- The rotating water passage of a hubless thruster, which also carries the motor's rotor. Datum: axis and mid-length; z downstream; mm.
- Duty: 15 N at 3,000 rpm; up to 31 N either way and 0.6 N·m. A 10 mm object must pass through the middle, and weed must find no hold.
- Bearings: 50 bore, 7 wide, at z ±23. This part stops the front one at z −19.5.
- Steel rotor ring: 50.1 bore, z −8 to 8, slid on from behind against a stop. It has two opposite keyways, 3.4 wide, reaching 25.8 from the axis. The magnet cage round it, 53.3 bore and 57 outside, meets the same stop.
- Rotor cover: slid on from behind and bonded, 57.1 bore at z −14 to −8 and 50.05 bore at z 8 to 19.5.
- Housing: 50.5 bore round both ends, narrowing to 49 at z ±32.3.
- Sandy water, 0 to 25 °C.
- 200 a year.

Twisted blades inside a tube are awkward to reach with a cutter, so it is printed upright in watertight resin. Journals, collar and shoulders are then turned true.

The 50 mm bearings allow 49.95 mm journals, bonded in. A 2 mm wall leaves a 46 mm bore. There, 15 N needs √(15 / (1,000 × 0.001662)) = 3 m/s. Six blades with 105 mm mean pitch run at 5.25 m/s, which leaves 43% for slip.

The leading edges sweep back to free tips, with about 13 mm clear between them. The roots thicken into the wall, where bending is greatest.

One collar does three jobs. Its 54 mm step stops the front bearing, its 57 mm land takes the cover, and its rear face stops the steel ring. Two keys, 3 mm wide with ramped ends, pass 0.6 / (2 × 0.025) = 12 N each.

The part in CadQuery (millimetres):

```python
"""Impeller."""

import math
import cadquery as cq

EDGE = 0.3
BEARING_BORE = 50
BEARING_WIDTH = 7
BEARING_AT = 23
BORE, TUBE_LENGTH, INLET_RADIUS = 46, 63, 1.2
JOURNAL_D, JOURNAL_START = 49.95, 6  # bonded in the 6810's bore; it also centres back ring and cover
WAIST_D, RAMP = 49.6, 1
HUB_D, HUB_END = 54, BEARING_AT - BEARING_WIDTH / 2  # the shoulder for the front bearing's inner ring
LAND_LENGTH = 6  # of the collar to which the cover is bonded
BLADES, BLADE_START, BLADE_WRAP = 6, 75, 72
BLADE_FRONT, BLADE_LENGTH, BLADE_CAMBER = -23.5, 21, 0.55
OPEN_CENTRE, TIP_AT = 14, -7
TIP_THICKNESS = 1.5
ROOT_FLARE = [(0.89, 3.2), (0.96, 3.8), (1.02, 5.4)]  # share of the span, thickness
BLADE_LENS = [0, 0.65, 0.9, 1, 1, 0.95, 0.8, 0.55, 0]  # share of the thickness, from nose to tail
KEY_WIDTH = 3
KEY_LENGTH = 10
KEY_HEIGHT = 0.6
RING_LENGTH = 16
MAGNET_D = 57
COVER_START = -RING_LENGTH / 2 - LAND_LENGTH


def polar(radius, angle, z=0):
    return cq.Vector(radius * math.cos(math.radians(angle)), radius * math.sin(math.radians(angle)), z)


def blade_section(camber, facing, thickness):
    """A closed lens round a camber line; facing gives the normal of the surface that it lies in."""
    parameters = list(range(len(camber)))
    line = cq.Edge.makeSpline(camber, parameters=parameters)
    across = [line.tangentAt(k, mode="parameter").cross(facing(point)).normalized() for k, point in enumerate(camber)]
    edges = []
    for side in (1, -1):
        points = [point + way * (side * thickness * share / 2) for point, way, share in zip(camber, across, BLADE_LENS)]
        tangents = [across[0] * (side * thickness), across[-1] * (-side * thickness / 2)]
        edges.append(cq.Edge.makeSpline(points, tangents=tangents, parameters=parameters, scale=False))
    return cq.Wire.assembleEdges(edges)


def blade():
    """A triangular, cambered blade. It fans out from its free tip to a spiral root line on the bore, and flares into the wall."""
    stations = [k / (len(BLADE_LENS) - 1) for k in range(len(BLADE_LENS))]
    root = [polar(BORE / 2, BLADE_START - BLADE_WRAP * u, BLADE_FRONT + BLADE_LENGTH * (u - BLADE_CAMBER * u * (1 - u))) for u in stations]
    apex = polar((OPEN_CENTRE - TIP_THICKNESS) / 2, BLADE_START - BLADE_WRAP, TIP_AT)
    rays = [point - apex for point in root]
    span = (rays[0].normalized() + rays[-1].normalized()).normalized()
    tip, beyond = [blade_section([apex + ray * (reach / ray.dot(span)) for ray in rays], lambda point: span, thickness)
                   for reach, thickness in ((TIP_THICKNESS, TIP_THICKNESS), (BORE * 0.6, ROOT_FLARE[-1][1]))]
    flare = [blade_section([apex + ray * share for ray in rays], lambda point: cq.Vector(point.x, point.y, 0), thickness) for share, thickness in ROOT_FLARE]
    envelope = cq.Workplane("XY").cylinder(TUBE_LENGTH, (BORE + WAIST_D) / 4).rotate((0, 0, 0), (0, 0, 1), 180)
    return cq.Workplane(obj=cq.Solid.makeLoft([tip, *flare, beyond], True)).intersect(envelope)


def make_impeller():
    half = [(BORE / 2, TUBE_LENGTH / 2), (JOURNAL_D / 2 - EDGE, TUBE_LENGTH / 2), (JOURNAL_D / 2, TUBE_LENGTH / 2 - EDGE), (JOURNAL_D / 2, JOURNAL_START), (WAIST_D / 2, JOURNAL_START - RAMP)]
    vane = blade()
    tube = cq.Workplane("XZ").polyline([(r, -z) for r, z in half] + half[::-1]).close().revolve(360, (0, 0, 0), (0, 1, 0))
    # The collar stops the front bearing on one face, and back ring and magnet cage on the other
    collar = (
        cq.Workplane("XZ")
        .polyline([(WAIST_D / 2, -HUB_END), (HUB_D / 2 - EDGE, -HUB_END), (HUB_D / 2, EDGE - HUB_END), (HUB_D / 2, COVER_START), (MAGNET_D / 2, COVER_START),
                   (MAGNET_D / 2, -RING_LENGTH / 2 - EDGE), (MAGNET_D / 2 - EDGE, -RING_LENGTH / 2), (WAIST_D / 2, -RING_LENGTH / 2)])
        .close()
        .revolve(360, (0, 0, 0), (0, 1, 0))
    )
    impeller = tube.union(collar)
    impeller = impeller.faces("<Z").edges(cq.selectors.RadiusNthSelector(0)).fillet(INLET_RADIUS)
    impeller = impeller.faces(">Z").edges(cq.selectors.RadiusNthSelector(0)).chamfer(EDGE)
    # Two drive keys with ramped ends
    top, foot = BEARING_BORE / 2 + KEY_HEIGHT, BEARING_BORE / 2 - KEY_HEIGHT
    key = (
        cq.Workplane("XZ")
        .polyline([(foot, -KEY_LENGTH / 2), (top, RAMP - KEY_LENGTH / 2), (top, KEY_LENGTH / 2 - RAMP), (foot, KEY_LENGTH / 2)])
        .close()
        .extrude(KEY_WIDTH / 2, both=True)
    )
    impeller = impeller.union(key).union(key.mirror("YZ"))
    for k in range(BLADES):
        impeller = impeller.union(vane.rotate((0, 0, 0), (0, 0, 1), k * 360 / BLADES))
    return impeller


result = make_impeller()
```
